This upright carries the left end of a sampler's beam. Points are (y, z): y behind the deck's front edge, z above the bench.

- Base rail, on the inner face: M6 at (477, 18), (501, 38); 4 mm dowels at (477, 38), (501, 18).
- Beam plate, y 446-466, z 276-376, butts on the inner face: M5 at (456, 286), (456, 366); 4 mm dowels at (456, 311), (456, 341).
- Bearing 22 x 7 at (408, 326), from inside; its retainer has M3 screws 17 above and below.
- Rubber stop, 8 mm, at (426, 326).
- Hood inside: y = 391.5, z = 383.5, with a bend of radius 18.5 between them; below, a lip 20 deep with its top at z = 124.5. M3 on top at y = 430, 495; in front M3 at z = 133, M4 at 309.
- Rear panel at y = 512: M3 at z = 140, 255, 370.
- End cap, outside: M3 at (500, 145), (500, 365), (406, 364).
- A motor, the carriage that holds it and cables pass through up to y = 470, z 145-276.
- Loads: 25 N m tipping; 135 N sideways at z = 326, shared with a second leg.

The motor's passage decides the shape. It cuts the upright back to y = 473 between z = 140 and 278, which leaves a neck 39 mm wide. In 12 mm plate, 25 N m of tipping gives 6 x 25,000 / (12 x 39²) = 8 MPa there, and a little more at the screw holes. Half the side load, bending the leg as part of a frame, adds about as much. Stress is no issue; 12 mm is there for stiffness and for M3 and M4 threads in the edges.

Below the beam only a post 46 mm wide remains. Above the neck the plate widens to carry the bearing, the hood and the end cap.

I mill it from 6061 plate, so that the bearing, the dowels and the screw holes through its face share one set-up. Of each dowel pair, one sits in a round hole and the other in a slot that points at the first, so a small error in spacing can't jam the joint. The bearing seat is open to the inside, with a 19 mm lip behind the outer ring.

The model, in FreeCAD:

```python
"""Left leg."""

import FreeCAD as App
import Part
from FreeCAD import Vector
import math

UP, LEFT, RIGHT, FRONT, BACK = (0, 0, 1), (-1, 0, 0), (1, 0, 0), (0, -1, 0), (0, 1, 0)


def seat(point, way):
    """A place and the way that points out of the work, for a screw."""
    return Vector(*point), Vector(*way)


def around(middle, width):
    return middle - width / 2, middle + width / 2


def behind(places, depth):
    """The same axes, looked at from the far side of a wall of that depth."""
    return [(point - way * depth, way * -1) for point, way in places]


PITCH = {3: 0.5, 4: 0.7, 5: 0.8, 6: 1.0}  # metric coarse threads
CLEAR = {3: 3.4, 4: 4.5, 5: 5.5, 6: 6.6}  # clearance holes
BEARING = {"608": (8, 12.5, 22, 7)}  # bore, inner ring, outside, width
SLIP = 0.02
LEAD_IN = 0.4
SHEET = 1.5

RUNNER_W, RUNNER_Z, RUNNER_X = 20, 8, 40
BEAM_Y = (390, 513.5)
BEAM_Z = (123, 385)
BEAM_R = 20
LEG_T, LEG_Y = 12, (466, BEAM_Y[1] - SHEET)
SPAN = RUNNER_X - RUNNER_W / 2  # the leg's inner face
LEG_OUT = SPAN - LEG_T
LEG_NOTCH_Y, LEG_NOTCH_Z = 473, (140, 278)  # the Y motor and its cable loop pass the left leg here
LEG_FOOT_SCREWS, LEG_FOOT_DOWELS = [(477, 18), (501, 38)], [(477, 38), (501, 18)]  # y and z
DOWEL_SLOT = (6.5, 4.05, 7)
PLATE_Y = (446, 466)
PLATE_Z = (276, 376)
PLATE_SCREW_Z, PLATE_DOWEL_Z = (286, 366), (311, 341)
END_CAP_SCREWS = [(500, 145), (500, 365), (406, 364)]
HOOD_TOP_Y, HOOD_FRONT_Z, REAR_SCREW_Z = (430, 495), 309, (140, 255, 370)
LEG_X = LEG_OUT + LEG_T / 2
HOOD_TOP_SCREWS = [seat((LEG_X, y, BEAM_Z[1]), UP) for y in HOOD_TOP_Y]
HOOD_FRONT_SCREW = seat((LEG_X, BEAM_Y[0], HOOD_FRONT_Z), FRONT)
HOOD_LOW_SCREW = seat((LEG_X, BEAM_Y[0], 133), FRONT)  # holds the hood's front below the opening for the sampler's arm
BEAM_REAR_SCREWS = [seat((LEG_X, BEAM_Y[1], z), BACK) for z in REAR_SCREW_Z]


def leg_seats(points):
    """Seats on the outer face of the leg."""
    return [seat((LEG_OUT, y, z), LEFT) for y, z in points]


PLATE_SCREWS, PLATE_DOWELS = ([(sum(PLATE_Y) / 2, z) for z in zs] for zs in (PLATE_SCREW_Z, PLATE_DOWEL_Z))
X_AXIS = (408, sum(PLATE_Z) / 2)  # the screw's y and z
X_BEARING = seat((SPAN, *X_AXIS), RIGHT)
RETAINER_HOLES, BEARING_LIP = 34, 19
RETAINER_SCREWS = [seat((SPAN, X_AXIS[0], z), RIGHT) for z in around(X_AXIS[1], RETAINER_HOLES)]


def outline(x, corners):
    """A face at x through corners (y, z), or (y, z, radius) where they are rounded."""
    points = [Vector(x, c[0], c[1]) for c in corners]
    arcs = []
    for i, corner in enumerate(corners):
        point = points[i]
        if len(corner) == 2:
            arcs.append((point,))
            continue
        radius = corner[2]
        back = (points[i - 1] - point).normalize()
        ahead = (points[(i + 1) % len(points)] - point).normalize()
        half = back.getAngle(ahead) / 2
        reach = radius / math.tan(half)
        middle = (back + ahead).normalize() * (radius / math.sin(half) - radius)
        arcs.append((point + back * reach, point + middle, point + ahead * reach))
    edges = []
    for i, arc in enumerate(arcs):
        edges.append(Part.LineSegment(arcs[i - 1][-1], arc[0]).toShape())
        if len(arc) == 3:
            edges.append(Part.Arc(*arc).toShape())
    return Part.Face(Part.Wire(edges))


def slot(place, across, length, width, depth):
    point, way = place
    along = Vector(across).normalize()
    aside = way.cross(along) * (width / 2)
    first = point - along * ((length - width) / 2)
    second = point + along * ((length - width) / 2)
    wire = Part.Wire([
        Part.LineSegment(first - aside, second - aside).toShape(),
        Part.Arc(second - aside, point + along * (length / 2), second + aside).toShape(),
        Part.LineSegment(second + aside, first + aside).toShape(),
        Part.Arc(first + aside, point - along * (length / 2), first - aside).toShape(),
    ])
    return Part.Face(wire).extrude(way * -depth)


def drill(places, d, depth, start=0):
    """Holes down from each seat, beginning start below it."""
    return [Part.makeCylinder(d / 2, depth, point - way * start, way * -1) for point, way in places]


def countersink(places, d, top):
    height = (top - d) / 2
    return [Part.makeCone(top / 2, d / 2, height, point, way * -1) for point, way in places]


def ream(places, d, depth):
    """Reamed or bored seats, with a lead-in."""
    return drill(places, d, depth) + countersink(places, d, d + 2 * LEAD_IN)


def tap(places, d, depth, start=0, blind=True):
    """Tapped holes; a blind one is drilled two and a half pitches deeper."""
    holes = drill(places, d, depth, start)
    if blind:
        holes += drill(places, d - PITCH[d], 2.5 * PITCH[d], start + depth)
    return holes


def bearing_seat(place, name, lip, depth):
    return ream([place], BEARING[name][2], BEARING[name][3]) + drill([place], lip, depth)


front, low, top = BEAM_Y[0] + SHEET, BEAM_Z[0] + SHEET, BEAM_Z[1] - SHEET
notch = [(front, LEG_NOTCH_Z[1]), (LEG_NOTCH_Y, LEG_NOTCH_Z[1], 8), (LEG_NOTCH_Y, LEG_NOTCH_Z[0], 8), (front, LEG_NOTCH_Z[0])]
upright = outline(LEG_OUT, [(LEG_Y[0], RUNNER_Z), (LEG_Y[1], RUNNER_Z), (LEG_Y[1], top), (front, top, BEAM_R),
                            *notch, (front, low, 4), (LEG_Y[0], low, 8)]).extrude(Vector(LEG_T, 0, 0))

holes = drill(leg_seats(LEG_FOOT_SCREWS), CLEAR[6], LEG_T)
holes += drill(leg_seats(PLATE_SCREWS), CLEAR[5], LEG_T)
for first, second in (behind(leg_seats(pair), LEG_T) for pair in (LEG_FOOT_DOWELS, PLATE_DOWELS)):
    holes += ream([first], 4 + SLIP, LEG_T)
    holes.append(slot(second, first[0] - second[0], *DOWEL_SLOT))
holes += tap(leg_seats(END_CAP_SCREWS), 3, LEG_T, blind=False)
holes += bearing_seat(X_BEARING, "608", BEARING_LIP, LEG_T)
holes += tap(RETAINER_SCREWS, 3, LEG_T, blind=False)
holes += tap([*HOOD_TOP_SCREWS, HOOD_LOW_SCREW, *BEAM_REAR_SCREWS], 3, 8, SHEET)
holes += tap([HOOD_FRONT_SCREW], 4, 8, SHEET)
for hole in holes:
    upright = upright.cut(hole)

result = upright
Part.show(result)
```
